This is the lower half of a palm-sized quadcopter's body, 200,000 a year; x runs aft and y to the right from the middle, z up from the floor. It meets the upper shell at z = 23.5 on an oval of 47.2 x 44.4 mm, and 28 mm out on each diagonal it carries a folding arm: an 11.4 mm hub with a 3.55 mm bore, standing at z = 16.3, whose 3.8 mm beam swings 106 degrees between two stops and whose tooth, reaching 6.35 mm from the pivot, must be held at both ends against 60 mN m. In each pivot a half post of the upper shell comes down to z = 21, and a 1.4 x 10 mm screw from below ties the two shells together there. It also takes a 28 x 18 x 8 mm battery, rounded to 2 mm at its lower rear edge, that slides in from behind until its rear end is at x = 14.5 and may swell by 0.9 mm, two foam pads that hold it down, 1.5 mm thick at x = -11.8 and 2 mm at x = 11.8, a flight board with its underside at z = 25 and 1.6 mm holes at (±11.8, ±8.8), a 6 mm square camera looking forward on the seam, and an upright 20 x 14 x 1 mm Wi-Fi board. Under the flight board's tail hang the battery's socket, 5.9 mm wide at y = 6 and down to z = 20.2, and the power switch, whose lever moves 2 mm about y = -3.4; both are reached from behind.

The battery settles the layout. I hang it in a box under the tub, so that the flight board can lie low above it on two bridges, with two screw bosses and two pegs. At this volume the shell is moulded in ABS with 1 mm walls, parted at the seam. The battery's tunnel is the only undercut, so one slide draws it aft, and the tunnel widens toward the tail by 0.55 degrees for that.

The latch is part of the floor: a bar with a 0.8 mm barb on two legs, which the cell's round edge presses aside. A 12 mm window ahead of it lets a thumb push the battery out. The foam pads, glued under the bridges, keep the cell down on the floor; without them its rear could rise 1.5 mm and slip over the barb.

Each pivot is a barrel with half a post, 3.4 mm thick, on a collar at z = 16.3. The ends of the barrel's wall stop the beam, and a ridge beside each of the two seats holds the tooth. The camera stands on two rails against a back stop. The Wi-Fi board presses into two guides with crush ribs.

The model, in build123d:

```python
"""Lower shell."""

import functools
import math
from build123d import *

DRAFT = 0.7  # degrees, the usual draft along a pull; some faces have their own, and short ones none
CRUSH = 0.1  # each side, on the ribs of the press fits: twice what a moulded bore varies
PIVOT_R = 28
CORNERS = {"front left": 225, "front right": 135, "rear right": 45, "rear left": 315}
FOLD = 106  # all arms fold anticlockwise
PLATE = 1
BODY_A, BODY_B = 23.6, 22.2  # half length and half width at the seam
SEAM_Z, RIM_Z, TUB_Z = 23.5, 27.4, 14
FLOOR_Z = TUB_Z + PLATE
TUB = [(TUB_Z, 22.3, 19.7), (17, 23.1, 21.1), (20, 23.4, 21.8), (SEAM_Z, BODY_A, BODY_B)]  # z, half length, half width
FAIRING = [(-3.4, -6.2), (-10, -10.9), (-11.5, -9.4), (-10, 3.1), (-3, 3.1)]  # between a barrel's closed side and the body
FAIRING_ROOM = [(-4, -5.45), (-9.7, -9.5), (-12, -7.2), (-12, -1.5), (-4, -1.5)]
BARREL_R, BARREL_BORE = 7.1, 6.1
LUG_Z = 16.75
CAP_Z = 27.3
POST_D = 3.4
POST_Z = 21
THRUST_R, THRUST_Z, SCREW_SEAT_Z = 2.45, 16.3, 15.3  # the collar that the hub's sleeve stands on, below the detent's tooth, so that the tooth cannot cock the hub
LUG_VENT_R, LUG_VENT_W, LUG_VENTS = 4.2, 2.2, [(-140, -50), (10, 100)]  # slots in each lug's floor: between these degrees from the beam
WIRE_GAP = 4.4  # in the barrel's wall, toward the middle
STOP_AT, STOP_FLAT = 130, 5.8  # a flat in the barrel's bore thickens the wall that stops the folded arm
SCREW_PILOT = 1.1
SCREW_CLEAR = 1.6
SCREW_WELL = 2.9
DETENT_AT = 215
DETENT_R = 6.35
DETENT_FLANK, DETENT_LAND, DETENT_PRELOAD = 45, 0.4, 0.4  # degrees; width of the tip; how far its flank is drawn into the ridge that holds it, more than the hub's play gives back
RIDGE_R, RIDGE_Z = 5.8, 19.4  # crest and top of the two ridges in each barrel
HUB_R = 5.7
HUB_Z = 17.05
BEAM_W = 3.8
POD_Z = 14
BOX_FRONT, BOX_REAR, BOX_W, BOX_Z = -17.7, 16.8, 25.6, 8.1  # the battery box under the tub
CELL_L = 28
CELL_W = 18
CELL_T = 8
CELL_X, CELL_SWELL, CELL_PLAY = 14.5, 0.9, 0.4  # the cell's rear end; room over it and at each side
BAY_FRONT, BAY_Z, BAY_DRAFT, TUNNEL_W, TUNNEL_Z = BOX_FRONT + PLATE + 0.05, 9.5, 0.55, 21.6, 19.8
LATCH_X, LATCH_ROOT, LATCH_LEG, LATCH_WINDOW, LATCH_BARB = CELL_X - 0.35, 6, 3.2, 12, 0.8
BRIDGE_T = 3.8  # over the tub's floor the tunnel is two bridges, which carry the flight board
FLOOR_VENT = (-15.5, 2, 9.2, 11.3)  # beside the cell: x and y, from and to
LENS_D, CAMERA_W, CAMERA_X, CAMERA_L = 4.8, 6, -22, 4.4
WIFI_L = 20
WIFI_T = 1
WIFI_Y = -15.6
WIFI_Z = 15.5
BOARD_Z = 25
BOARD_T = 0.8
MOUNT_X, MOUNT_Y, PEG_D = 11.8, 8.8, 1.4
BOARD_SCREWS = [(-MOUNT_X, MOUNT_Y), (MOUNT_X, -MOUNT_Y)]
BOARD_PEGS = [(-MOUNT_X, -MOUNT_Y), (MOUNT_X, MOUNT_Y)]
BATTERY_SOCKET = (16.6, 6)
POWER_SWITCH = (18.55, -3.4)
BELLY_VENT_Y = 15.4
BELLY_VENT_L = 17
BELLY_VENT_W = 4.8
BT2 = dict(pitch=2, side=1.95, back=1.35, front=6.25, high=4.8, pin=1, hole=1.1, out=5)  # BT2.0 battery connector, side entry
SMALL_SWITCH = dict(long=8.5, wide=3.7, high=3.5, turn=90, lever=(2, 1.5, 4), travel=2, pitch=2.5, pin=0.6, hole=0.9)
LEAN = math.tan(math.radians(DRAFT))


def polar(r, degrees):
    return r * math.cos(math.radians(degrees)), r * math.sin(math.radians(degrees))


def turned(*profile):
    """A profile of (radius, z) revolved about z."""
    with BuildPart() as part:
        with BuildSketch(Plane.XZ) as section:
            with BuildLine():
                Polyline(*profile, close=True)
            make_face()
        revolve(section.sketch, Axis.Z)
    return part.part


def pin(r, z0, z1, draft=DRAFT):
    """A round boss or hole of radius r at z0, which narrows toward z1."""
    return turned((0, z0), (r, z0), (r - abs(z1 - z0) * math.tan(math.radians(draft)), z1), (0, z1))


def pad(outline, z0, z1, draft=DRAFT):
    """An outline (corners or a sketch) at z0, extruded to z1 and narrowing on the way."""
    if isinstance(outline, list):
        area = sum(a[0] * b[1] - a[1] * b[0] for a, b in zip(outline, outline[1:] + outline[:1]))
        face = Face(Wire.make_polygon([(x, y, 0) for x, y in (outline if area > 0 else outline[::-1])]))
    else:
        face = outline.faces()[0]
    if face.normal_at().Z * (z1 - z0) < 0:
        face = -face
    with BuildPart() as part:
        extrude(Pos(0, 0, z0) * face, abs(z1 - z0), taper=draft)
    return part.part


def block(x0, x1, y0, y1, z0, z1, draft=DRAFT):
    return pad([(x0, y0), (x1, y0), (x1, y1), (x0, y1)], z0, z1, draft)


def across(profile, width):
    """A profile of (x, z), extruded to that width about y = 0."""
    return Solid.extrude(Face(Wire.make_polygon([(x, -width / 2, z) for x, z in profile])), (0, width, 0))


def arc_slots(r, width, spans, z0, z1):
    """Round-ended slots along a circle, each between two angles."""
    slots = []
    for start, end in spans:
        with BuildLine() as middle:
            CenterArc((0, 0), r, start, end - start)
        with BuildSketch() as plan:
            SlotArc(middle.edge(), width)
        slots.append(pad(plan.sketch, z0, z1, 2))
    return slots


def crush_rib(face, mouth, end, crush=CRUSH):
    """A sharp rib in the wall of a socket, whose guest has its face at x = face. It rises from the mouth's side."""
    lead = mouth + math.copysign(0.8, end - mouth)
    rows = ((mouth, face + 0.1), (lead, face - crush), (end, face - crush))
    return Solid.make_loft([Wire.make_polygon([(face + 0.35, -0.5, z), (face + 0.35, 0.5, z), (tip, 0, z)]) for z, tip in rows], ruled=True)


def both_sides(half):
    """A right half, from the centre line round to it again, and its mirror image."""
    return half + [(-x, y) for x, y in half[::-1] if x]


def corner(name):
    """At a pivot, with x along the open arm."""
    return Rot(0, 0, CORNERS[name]) * Pos(PIVOT_R, 0, 0)


PIVOTS = [corner(name) for name in CORNERS]


@functools.cache
def tub(wall=0.0):
    """The lower shell's outer body, or the room inside it."""
    with BuildPart() as part:
        for z, a, b in TUB:
            with BuildSketch(Plane.XY.offset(z)):
                Ellipse(a - wall, b - wall)
        loft()
        if wall:
            split(bisect_by=Plane.XY.offset(TUB_Z + wall))
        else:
            fillet(part.edges().group_by(Axis.Z)[0], 0.8)
    return part.part


def swing(z0, z1, reach=9):
    """The gap in a barrel's wall through which the beam swings. Its two sides are the arm's stops."""
    half = BEAM_W / 2 - (HUB_Z - POD_Z) * LEAN + abs(z1 - z0) * LEAN + 0.01
    side = Vector(*polar(half, FOLD + 90))
    heel, toe = Vector(-half / math.tan(math.radians(FOLD / 2)), -half), side + Vector(*polar(reach, FOLD))
    return pad([(heel.X, heel.Y), (reach, -half), (reach, reach), (toe.X, reach), (toe.X, toe.Y)], z0, z1)


FLANK_RUN = 1 / math.tan(math.radians(DETENT_FLANK))


def tooth_plan(more=0.0):
    """The detent's tooth, on the +x side of the pivot."""
    land, foot, tip = DETENT_LAND / 2 + more, HUB_R - 0.2, DETENT_R + more
    wide = land + (tip - foot) * FLANK_RUN
    return [(foot, -wide), (tip, -land), (tip, land), (foot, wide)]


def ridge(side):
    """What the tooth must climb to leave its seat toward that side: steep toward the seat, gentle behind, and with a lead-in on top."""
    foot = DETENT_LAND / 2 - DETENT_PRELOAD
    crest = foot + (DETENT_R - RIDGE_R) * FLANK_RUN
    back = DETENT_R + 0.2
    outline = [(back, foot - 0.2 * FLANK_RUN), (RIDGE_R - 0.04, crest), (RIDGE_R - 0.06, crest + 0.4), (BARREL_BORE - 0.3, crest + 1.3), (back, crest + 1.3)]
    with BuildPart() as part:
        add(pad([(x, side * y) for x, y in outline], FLOOR_Z - 0.1, RIDGE_Z, 0.5))
        add(turned((0, RIDGE_Z - 1), (RIDGE_R - 0.1, RIDGE_Z - 1), (DETENT_R, RIDGE_Z + 0.1), (0, RIDGE_Z + 0.1)), mode=Mode.SUBTRACT)
    return part.part


def hub_room(upper):
    """What the hub and its wires need inside a barrel of the upper or lower shell."""
    with BuildPart() as room:
        if upper:
            add(pin(BARREL_BORE + 0.01, SEAM_Z - 1, CAP_Z))
            add(swing(SEAM_Z - 1, CAP_Z))
            add(block(-BARREL_R - 1.5, 0, -WIRE_GAP / 2, WIRE_GAP / 2, SEAM_Z - 1, CAP_Z))
        else:
            add(turned((0, FLOOR_Z), (BARREL_BORE - 0.1, FLOOR_Z), (BARREL_BORE + 0.01, SEAM_Z + 1), (0, SEAM_Z + 1)))
            with PolarLocations(0, 2, DETENT_AT, 2 * FOLD):  # the tooth's two seats
                add(pad(tooth_plan(0.15), SEAM_Z + 1, HUB_Z - 0.5, 0.55))
            add(Rot(0, 0, STOP_AT) * block(STOP_FLAT, BARREL_R, -3, 3, FLOOR_Z, SEAM_Z + 1), mode=Mode.SUBTRACT)
            add(swing(SEAM_Z + 1, LUG_Z))
            add(block(-BARREL_R - 1.5, 0, -WIRE_GAP / 2, WIRE_GAP / 2, SEAM_Z + 1, FLOOR_Z))
    return room.part


def fairing_room(upper):
    return pad(FAIRING_ROOM, SEAM_Z - 1, RIM_Z - PLATE) if upper else pad(FAIRING_ROOM, SEAM_Z + 1, FLOOR_Z)


def ports(z0):
    """The openings on the seam, for the lens, the battery's socket and the power switch, drafted from z0."""
    plug, lever = BT2["pitch"] / 2 + BT2["side"] + 0.3, (SMALL_SWITCH["lever"][0] + SMALL_SWITCH["travel"] + 1) / 2
    lens = Solid.make_cylinder(LENS_D / 2 + 0.12, 4, Plane((-BODY_A - 1.5, 0, SEAM_Z), z_dir=(1, 0, 0)))
    ends = (BOARD_Z + 0.2, BOARD_Z - 0.8) if z0 < SEAM_Z else (BOARD_Z - BT2["high"] - 0.15, BOARD_Z - SMALL_SWITCH["wide"] + 0.6)
    return [lens, *(block(19, BODY_A + 2, y - half, y + half, z0, z1) for (_, y), half, z1 in zip((BATTERY_SOCKET, POWER_SWITCH), (plug, lever), ends))]


def bay_draft(x):
    return (x - BAY_FRONT) * math.tan(math.radians(BAY_DRAFT))


BAY_TOP = BAY_Z + CELL_T + CELL_SWELL
BARB_Z = BAY_Z - bay_draft(LATCH_X) + LATCH_BARB


def bay(rear=BODY_A + 2):
    """The battery's tunnel, which widens toward the tail for its slide."""
    def section(x):
        more = bay_draft(x)
        wide, narrow, step = BOX_W / 2 - bay_draft(BOX_REAR) - PLATE - 0.18 + more, CELL_W / 2 + CELL_PLAY + more, TUB_Z - 0.3 + more
        half = [(wide, BAY_Z - more), (wide, step), (narrow, step), (narrow, BAY_TOP + more)]
        return Wire.make_polygon([(x, y, z) for y, z in both_sides(half)])
    return Solid.make_loft([section(BAY_FRONT), section(rear)], ruled=True)


def latch_window():
    """Runs the whole way to the barb. A thumb in it slides the battery out, and finds room ahead of the cell to push on its edge."""
    return block(BAY_FRONT, LATCH_X, -LATCH_WINDOW / 2, LATCH_WINDOW / 2, BOX_Z - 0.5, BARB_Z, 0)


@functools.cache
def make_lower_shell():
    camera_back, slot = CAMERA_X + CAMERA_L + 0.03, WIFI_T / 2 + 0.06
    with BuildPart() as shell:
        add(tub())
        with Locations(*PIVOTS):
            add(turned((0, TUB_Z), (BARREL_R - 0.6, TUB_Z), (BARREL_R - 0.1, TUB_Z + 0.6), (BARREL_R, SEAM_Z), (0, SEAM_Z)))
            add(pad(FAIRING, SEAM_Z, TUB_Z))
        with BuildSketch(mode=Mode.PRIVATE) as box:  # its sides follow the tunnel's draft
            narrow = BOX_W / 2 - bay_draft(BOX_REAR)
            Polygon((BOX_FRONT, -narrow), (BOX_REAR, -BOX_W / 2), (BOX_REAR, BOX_W / 2), (BOX_FRONT, narrow), align=None)
            fillet(box.vertices().group_by(Axis.X)[0], 1.5)
        add(pad(box.sketch, TUB_Z + 0.5, BOX_Z))
        with BuildPart(mode=Mode.SUBTRACT):
            add(tub(PLATE))
            with Locations(*PIVOTS):
                add(fairing_room(False))
            with Locations(*PIVOTS):
                add(pin(BARREL_R + 0.25, TUB_Z, SEAM_Z + 1), mode=Mode.SUBTRACT)
            with GridLocations(2 * MOUNT_X, 1, 2, 1):
                add(block(-BRIDGE_T / 2, BRIDGE_T / 2, -TUNNEL_W / 2, TUNNEL_W / 2, TUB_Z, TUNNEL_Z), mode=Mode.SUBTRACT)
            for side in (-1, 1):  # two rails with a back stop for the camera, and two guides for the Wi-Fi module
                rail = (side * (CAMERA_W / 2 - 1.5), side * (CAMERA_W / 2 - 0.15))
                add(block(-BODY_A, BAY_FRONT + 0.2, *rail, TUB_Z, SEAM_Z - CAMERA_W / 2), mode=Mode.SUBTRACT)
                add(block(camera_back - 0.05, camera_back + 1.3, *rail, TUB_Z, SEAM_Z - 1), mode=Mode.SUBTRACT)
                add(block(side * (WIFI_L / 2 - 1), side * (WIFI_L / 2 + 1.15), WIFI_Y - slot - PLATE - 0.2, WIFI_Y + slot + PLATE + 0.2, TUB_Z, WIFI_Z + 4), mode=Mode.SUBTRACT)
            add(block(-WIFI_L / 2 - 0.08, WIFI_L / 2 + 0.08, WIFI_Y - slot - 0.05, WIFI_Y + slot + 0.05, WIFI_Z + 4.5, WIFI_Z))
        with Locations((0, WIFI_Y, 0)), PolarLocations(0, 2):
            add(crush_rib(WIFI_L / 2, WIFI_Z + 4, WIFI_Z))
        with Locations(*PIVOTS):
            add(hub_room(False), mode=Mode.SUBTRACT)
            for turn, side in ((DETENT_AT, 1), (DETENT_AT + FOLD, -1)):
                with Locations(Rot(0, 0, turn)):
                    add(ridge(side))
            add(pin(THRUST_R, TUB_Z + 0.5, THRUST_Z))
            add(turned((0, THRUST_Z), (POST_D / 2 + 0.05, THRUST_Z), (POST_D / 2, POST_Z - 0.3), (POST_D / 2 - 0.2, POST_Z), (0, POST_Z)))
            add(pin(SCREW_WELL / 2, TUB_Z, SCREW_SEAT_Z), mode=Mode.SUBTRACT)
            add(pin(SCREW_CLEAR / 2 + 0.06, TUB_Z, POST_Z), mode=Mode.SUBTRACT)
            add(arc_slots(LUG_VENT_R, LUG_VENT_W, LUG_VENTS, TUB_Z, FLOOR_Z), mode=Mode.SUBTRACT)
        with Locations(*BOARD_SCREWS):
            add(pin(1.55, TUNNEL_Z - 0.2, BOARD_Z))
            add(pin(SCREW_PILOT / 2 + 0.02, BOARD_Z, TUNNEL_Z + 0.4, 0.55), mode=Mode.SUBTRACT)
        with Locations(*BOARD_PEGS):
            add(pin(1.1, TUNNEL_Z - 0.2, BOARD_Z))
            add(turned((0, BOARD_Z), (PEG_D / 2, BOARD_Z), (PEG_D / 2, BOARD_Z + BOARD_T), (PEG_D / 2 - 0.3, BOARD_Z + BOARD_T + 0.5), (0, BOARD_Z + BOARD_T + 0.5)))
        add(ports(SEAM_Z + 1), mode=Mode.SUBTRACT)
        add(bay(), mode=Mode.SUBTRACT)
        with BuildSketch(Plane.XY.offset(TUB_Z)):
            with GridLocations(1, 2 * BELLY_VENT_Y, 1, 2):
                SlotOverall(BELLY_VENT_L, BELLY_VENT_W)
        extrude(amount=PLATE, mode=Mode.SUBTRACT)
        # The battery's latch: a bar on two legs of the floor. The cell's round edge presses its barb aside at a push of about 3 N
        add(across([(LATCH_X, BOX_Z + 0.3), (LATCH_X, BARB_Z), (LATCH_X + 0.7, BARB_Z - 0.01), (BOX_REAR - 0.2, BARB_Z - LATCH_BARB - 0.1), (BOX_REAR - 0.2, BOX_Z + 0.3)], LATCH_WINDOW))
        add(latch_window(), mode=Mode.SUBTRACT)
        for side in (-1, 1):
            add(block(LATCH_ROOT, BOX_REAR + 1, side * (LATCH_WINDOW / 2 + LATCH_LEG), side * (BOX_W / 2 - 1.35), BOX_Z - 0.5, BAY_Z + 0.1, 0), mode=Mode.SUBTRACT)
            add(block(*FLOOR_VENT[:2], *(side * y for y in FLOOR_VENT[2:]), BOX_Z - 0.5, BAY_Z + 0.1, 0), mode=Mode.SUBTRACT)
            add(block(BAY_FRONT - 0.1, CELL_X - CELL_L - 0.15, side * (LATCH_WINDOW / 2 + 0.2), side * (LATCH_WINDOW / 2 + 0.2 + PLATE), BAY_Z - 0.2, BAY_Z + 3, 0))  # the cell's front stops
    return shell.part


result = make_lower_shell()
```
